- Job: seals the lid of a submerged box that holds motors and electronics.
- Groove in the lid: 4.4 mm wide, 2.7 mm deep once the lid is screwed down. Its centreline is a rectangle of 240.4 × 102.4 mm with corners of 6.2 mm radius.
- The opposite face is the box's flat flange. Both parts are glass-filled polypropylene.
- Sixteen screws pull the joint shut, 40 to 48 mm apart.
- Outside pressure reaches 0.25 bar and presses the lid on.
- Chlorinated or salted water outside, up to 70 °C air inside.
- The joint may be opened for repair.
- 12,000 a year.

The groove fixes the path, so the choice is section and rubber. A round cord of 3.5 mm in a depth of 2.7 mm is squeezed by 0.8 mm, or 23%. That leaves some squeeze where the plastic flange bows between screws.

The cord's area is 9.6 mm² and the groove's 11.9 mm², so it fills 81% and the rubber has somewhere to go.

EPDM suits chlorinated water and the box's temperature. I press the gasket as a closed ring, because a cut and glued cord would put a joint in the seal. The tool parts at mid-height: the flash then lies on the sides of the cord, away from the two bands that seal. The corners follow the groove's 6.2 mm radius, so the ring lies in place without being stretched.

The model, in FreeCAD:

```python
"""Box gasket."""

import math
import FreeCAD as App
import Part
from FreeCAD import Vector

FINE = 0.6
BOX_X = 117
BOX_Y = 48
BOX_R = 3
BOX_TOP_Z = 153
BOX_Z = 37
CORD_D = 3.5
GROOVE_W = 4.4


def slope(degrees):
    return math.tan(math.radians(degrees))


BOX_GROW = (BOX_TOP_Z - BOX_Z) * slope(FINE)  # the room widens by this toward its mouth
MOUTH_L, MOUTH_W, MOUTH_R = 2 * (BOX_X + BOX_GROW), 2 * (BOX_Y + BOX_GROW), BOX_R + BOX_GROW
GROOVE_IN = -0.2

out = GROOVE_IN + GROOVE_W / 2
x, y, r = MOUTH_L / 2 + out, MOUTH_W / 2 + out, MOUTH_R + out
cx, cy = x - r, y - r  # centres of the corner arcs
up = Vector(0, 0, 1)
line = Part.Wire([
    Part.makeLine(Vector(-cx, -y, 0), Vector(cx, -y, 0)),
    Part.makeCircle(r, Vector(cx, -cy, 0), up, 270, 360),
    Part.makeLine(Vector(x, -cy, 0), Vector(x, cy, 0)),
    Part.makeCircle(r, Vector(cx, cy, 0), up, 0, 90),
    Part.makeLine(Vector(cx, y, 0), Vector(-cx, y, 0)),
    Part.makeCircle(r, Vector(-cx, cy, 0), up, 90, 180),
    Part.makeLine(Vector(-x, cy, 0), Vector(-x, -cy, 0)),
    Part.makeCircle(r, Vector(-cx, -cy, 0), up, 180, 270),
])
cord = Part.Wire([Part.makeCircle(CORD_D / 2, Vector(-cx, -y, 0), Vector(1, 0, 0))])
gasket = line.makePipeShell([cord], True, False)

result = gasket
Part.show(result)
```
